Two servo motors lie side by side in the lower arm of a robot, and one plate carries both. Origin on the shoulder axis, x forward, z toward the elbow axis at (0, 445); mm.

- Arm posts: M5 at x = −58 and 0, z = 104 and 247.
- Shoulder motor at (−29, 144.3), 2.2 kg; elbow motor at (−29, 208), 1.7 kg. Both: 60 frame, pilot 50, four M5 on a 70 circle.
- Each motor slides 1.5 each way along the line to the axis that it drives.
- Belt pulls: 147 N toward the shoulder, 122 N toward the elbow.
- Cover bosses, 9 across at the top and widening below, pass at (8.5, 170) and (−67.5, 170).
- Room: x from −68 to 8.
- The motors shed heat through the plate, and the arm is earthed through it.
- 3,000 a year.

Heat and earth both have to pass from the motor flanges into the arm, so the plate is bare 5052 aluminium with no paint or plating. It is 4 mm thick and flat, and laser cutting makes it complete apart from deburring.

One plate for both motors lets a fitter build the pair on the bench and put it in with four screws. The outline simply wraps those screws, 70.6 × 155.6 mm, and fits the channel with about 2 mm to spare.

The two sets of slots point in different directions, each along its own belt's centre line, so tensioning one belt doesn't push its motor sideways. About 10 mm of metal remains between the large pilot openings. Two round notches of 6.8 mm radius clear the cover's bosses. They leave about 3 mm beside the nearest motor slot, the narrowest place in the plate.

The part in build123d (millimetres):

```python
"""Arm motor plate. Carries the shoulder motor (L) and the elbow motor (U); its y runs down the arm."""

import math
from collections import namedtuple
from build123d import *

X, Y, Z = Vector(1, 0, 0), Vector(0, 1, 0), Vector(0, 0, 1)
UP = (Align.CENTER, Align.CENTER, Align.MIN)
SIDES = (-1, 1)
SHOULDER_X, SHOULDER_Z = 40, 330
ARM_LENGTH = 445
ELBOW_RISE = 40
FOREARM_LENGTH = 440
LEAD_IN = 0.5
AIR_D = 13.157  # pipe thread G1/4
PITCH = {3: 0.5, 4: 0.7, 5: 0.8, 6: 1, 8: 1.25, 10: 1.5, 12: 1.5, AIR_D: 1.337, 16: 1.5}
CLEAR = {3: 3.4, 4: 4.5, 5: 5.5, 6: 6.6, 8: 9, 10: 12}
DECK_Z = 184
TURRET_Z = 199
DRUM_HALF = 73.5
CHEEK_IN = 75
CHEEK_PAD = 83
WEB_X = -29
ARM_SCREWS = [(39, 48), (8.5, 170), (8.5, 284), (34.5, 400), (-48.5, 400), (-66, 284), (-67.5, 170), (-61, 48)]
BOSS_R = 6
ARM_PLATE_Y, ARM_PLATE_SCREWS = 84, [(x, z) for x in (-58, 0) for z in (104, 247)]
NOSE_X = 72
R_PLATE_X = 8
ROOT_X = 73
FORK_IN = 31.5
PRONG_PAD = 36.5
WRIST_PLATE_Y = 34
WRIST_HALF = 30
Hollow = namedtuple("Hollow", "size ratio limits tilt d body front rear length cup case_pcd case_n case_m out_d out_pcd out_m reach in_d in_pcd pilot bore passage")
FLAT_32 = Hollow(32, 50, (75, 151), tilt=500, d=130, body=110, front=12, rear=30, length=46, cup=22, case_pcd=120, case_n=12, case_m=4,
                 out_d=100, out_pcd=66, out_m=6, reach=8, in_d=46, in_pcd=38, pilot=33, bore=31, passage=50)
FLAT_20 = Hollow(20, 50, (24, 39), tilt=156, d=90, body=70, front=12, rear=25, length=36, cup=14, case_pcd=80, case_n=8, case_m=4,
                 out_d=62, out_pcd=46, out_m=4, reach=33, in_d=35, in_pcd=28, pilot=23, bore=21, passage=38)
Cartridge = namedtuple("Cartridge", "size ratio limits d body flange race case_pcd case_n case_m out_d out_pcd out_m screws dowel spigot reach in_d in_pcd pilot")
EIGHT = [22.5 + 45 * k for k in range(8)]  # where a reducer's output screws lie, in degrees
SIZE_32 = Cartridge(32, 80, (217, 395), d=110, body=90, flange=12, race=15, case_pcd=100, case_n=12, case_m=5,
                    out_d=68, out_pcd=35, out_m=8, screws=EIGHT, dowel=(58, 6), spigot=22, reach=57, in_d=40, in_pcd=30, pilot=20)
SIZE_25 = Cartridge(25, 80, (113, 178), d=88, body=72, flange=12, race=12, case_pcd=80, case_n=12, case_m=4,
                    out_d=54, out_pcd=35, out_m=6, screws=EIGHT, dowel=(44, 5), spigot=22, reach=47, in_d=26, in_pcd=18, pilot=12)
SIZE_17 = Cartridge(17, 50, (34, 44), d=61, body=50, flange=6, race=5.5, case_pcd=55.5, case_n=12, case_m=3,
                    out_d=36, out_pcd=27, out_m=4, screws=range(70, 291, 44), dowel=None, spigot=10, reach=30, in_d=22, in_pcd=15, pilot=10)
SEAL_W = 8
Motor = namedtuple("Motor", "stator brake encoder shaft shoulder reach key end_m plate rim outer_rim plug rated peak")
MOTOR_600 = Motor(88, 47, 26, 14, 10, 23, 5, 5, 4, 1.5, 2.5, 10, 1.91, 6.69)  # 6000 rpm
MOTOR_400 = Motor(66, 36, 24, 14, 10, 23, 5, 5, 4, 1.5, 2.5, 10, 1.27, 4.46)  # 6000 rpm
MOTOR_200 = Motor(42, 20, 14, 8, 8, 17, 3, 3, 3, 1, 2, 8, 0.637, 2.23)  # 6700 rpm
MOTOR_PILOT = 50
MOTOR_PCD = 70
MOTOR_M = 5
TENSION = 1.5
Belt = namedtuple("Belt", "pitch width back line face floor depth")
AT5, WIDE_AT5, AT3 = Belt(5, 10, 1.5, 0.6, 12, 2.7, 1.1), Belt(5, 16, 1.5, 0.6, 18, 2.7, 1.1), Belt(3, 6, 0.8, 0.2, 8.5, 1.65, 1)
Stage = namedtuple("Stage", "motor belt pinion wheel length rim")  # teeth of the two pulleys, length of the belt, diameter of the pinion's rims
STAGES = dict(S=Stage(MOTOR_400, WIDE_AT5, 20, 33, 225, 35), L=Stage(MOTOR_600, AT5, 28, 40, 465, 48), U=Stage(MOTOR_400, AT5, 20, 21, 580, 35),
              R=Stage(MOTOR_200, AT3, 30, 38, 201, 32), B=Stage(MOTOR_200, AT3, 30, 38, 501, 32), T=Stage(MOTOR_200, AT3, 30, 24, 351, 32))
S_PLATE_Z = 142


def facing(x, y, z, way):
    """The plane through a point that looks along an axis."""
    return Plane((x, y, z), x_dir=Y if way.X else X, z_dir=way)


def ring(plane, pcd, count, start=0):
    """Points on a bolt circle."""
    turns = [math.radians(start + 360 * k / count) for k in range(count)]
    return [plane.from_local_coords((pcd / 2 * math.cos(t), pcd / 2 * math.sin(t))) for t in turns]


def band(circles, inset=0):
    """The face inside a band that runs anticlockwise round circles (x, y, radius), set in by inset."""
    rounds = [(Vector(x, y), r - inset) for x, y, r in circles]
    normals = []
    for (a, ra), (b, rb) in zip(rounds, rounds[1:] + rounds[:1]):
        normals.append(math.atan2((b - a).Y, (b - a).X) - math.acos((ra - rb) / (b - a).length))
    on = lambda k, t: rounds[k][0] + Vector(math.cos(t), math.sin(t)) * rounds[k][1]
    edges = []
    for k, (_, r) in enumerate(rounds):
        start, end = normals[k - 1], normals[k]
        sweep = (end - start) % math.tau if r > 0 else -((start - end) % math.tau)
        edges.append(Edge.make_three_point_arc(on(k, start), on(k, start + sweep / 2), on(k, end)))
        edges.append(Edge.make_line(on(k, end), on((k + 1) % len(rounds), end)))
    return Face(Wire(edges))


def polygon(points):
    return Face(Wire.make_polygon(points))


Holes = namedtuple("Holes", "points way d depth kind through", defaults=("drill", False))
REAMED, REAM_ROOM = 0.1, 0.8  # what a reamer takes a side, and the drilled depth under it


def tap_drill_depth(holes):
    return holes.depth if holes.through else holes.depth + 3 * PITCH[holes.d]


def sink(*groups):
    """Cuts groups of holes into the part that is being built."""
    tools = []
    for h in groups:
        r = h.d / 2
        profile = [(0, 0), (r, 0), (r, -h.depth), (0, -h.depth)]
        if h.kind == "bore":
            profile[1:2] = [(r + LEAD_IN, 0), (r, -LEAD_IN)]
        if h.kind == "tap" and not h.through:
            core, floor = r - PITCH[h.d] / 2, -tap_drill_depth(h)
            profile[3:] = [(core, -h.depth), (core, floor), (0, floor)]
        if h.kind == "ream" and not h.through:
            profile[3:] = [(r - REAMED, -h.depth), (r - REAMED, -h.depth - REAM_ROOM), (0, -h.depth - REAM_ROOM)]
        tool = Solid.revolve(polygon([(r, 0, z) for r, z in profile]), 360, Axis.Z)
        tools += [Plane(p, z_dir=h.way) * tool for p in h.points]
    add(tools, mode=Mode.SUBTRACT)


def pitch_radius(belt, teeth):
    return belt.pitch * teeth / math.tau


def centres(axis):
    """The centre distance that an axis's belt gives."""
    _, belt, pinion, wheel, length, _ = STAGES[axis]
    free, step = length - belt.pitch * (pinion + wheel) / 2, pitch_radius(belt, wheel - pinion)
    return (free + math.sqrt(free ** 2 - 8 * step ** 2)) / 4


Joint = namedtuple("Joint", "gear drum seat wall mouth")
HOLLOW = dict(
    S=Joint(FLAT_32, facing(0, 0, DECK_Z + 12, -Z), facing(0, 0, DECK_Z + 12, -Z), 12, TURRET_Z - DECK_Z - 12),
    R=Joint(FLAT_20, facing(NOSE_X - 2, 0, 0, -X), facing(NOSE_X - 2, 0, ELBOW_RISE, -X), 10, ROOT_X - NOSE_X + 2))
Fork = namedtuple("Fork", "gear drum seat wall mouth cheek seal room")  # thickness of the cheek; the seal's outside and width; bore behind it


def forked(gear, drum_at, seat_at, wall, half, inner, pad, seal, room):
    y = pad + gear.flange - gear.reach
    return Fork(gear, *[facing(x, y, z, Y) for x, z in (drum_at, seat_at)], wall, half - y, pad - inner, seal, room)


FORKED = dict(
    L=forked(SIZE_32, (SHOULDER_X, SHOULDER_Z), (0, 0), 12, DRUM_HALF, CHEEK_IN, CHEEK_PAD, (110, SEAL_W), 104),
    U=forked(SIZE_25, (0, 0), (0, ARM_LENGTH), 7, DRUM_HALF, CHEEK_IN, CHEEK_PAD, (90, SEAL_W), 84),
    B=forked(SIZE_17, (0, 0), (FOREARM_LENGTH, 0), 6, WRIST_HALF, FORK_IN, PRONG_PAD, (62, 5), 52))
JOINTS = {axis: (HOLLOW | FORKED)[axis] for axis in "SLURB"}
MOTORS = dict(
    S=facing(centres("S"), 0, S_PLATE_Z, Z),
    L=facing(WEB_X, ARM_PLATE_Y, math.sqrt(centres("L") ** 2 - WEB_X ** 2), Y),
    U=facing(WEB_X, ARM_PLATE_Y, ARM_LENGTH - math.sqrt(centres("U") ** 2 - WEB_X ** 2), Y),
    R=facing(R_PLATE_X, 0, ELBOW_RISE - centres("R"), X),
    B=facing(FOREARM_LENGTH - centres("B"), WRIST_PLATE_Y, 0, Y),
    T=facing(FOREARM_LENGTH - centres("T"), -WRIST_PLATE_Y, 0, -Y))


def plate(outline, thickness, *openings):
    """Adds a flat plate; an opening is a diameter and its places."""
    extrude(band(outline), thickness, dir=Z)
    sink(*[Holes([Vector(x, y, thickness) for x, y in places], Z, d, thickness) for d, places in openings])


def motor_slots(x, y, way, thickness):
    """Cuts the slots in which a motor slides along way to tension its belt."""
    along = Vector(way).normalized() * TENSION
    for p, d in [(Vector(x, y), MOTOR_PILOT + 0.4), *[(p, CLEAR[MOTOR_M]) for p in ring(facing(x, y, 0, Z), MOTOR_PCD, 4, 45)]]:
        extrude(band([(p.X + s * along.X, p.Y + s * along.Y, d / 2) for s in SIDES]), thickness, dir=Z, mode=Mode.SUBTRACT)


screws = [(x, -z) for x, z in ARM_PLATE_SCREWS]
with BuildPart() as part:
    plate([(*screws[k], 6.3) for k in (3, 2, 0, 1)], MOTOR_600.plate, (CLEAR[5], screws))
    with Locations(*[(x, -z) for x, z in (ARM_SCREWS[1], ARM_SCREWS[6])]):
        Cylinder(BOSS_R + 0.8, MOTOR_600.plate, align=UP, mode=Mode.SUBTRACT)  # clears the cover's bosses
    for axis in "LU":
        at, to = MOTORS[axis].origin, JOINTS[axis].seat.origin
        motor_slots(at.X, -at.Z, (to.X - at.X, at.Z - to.Z), MOTOR_600.plate)

result = part.part
```
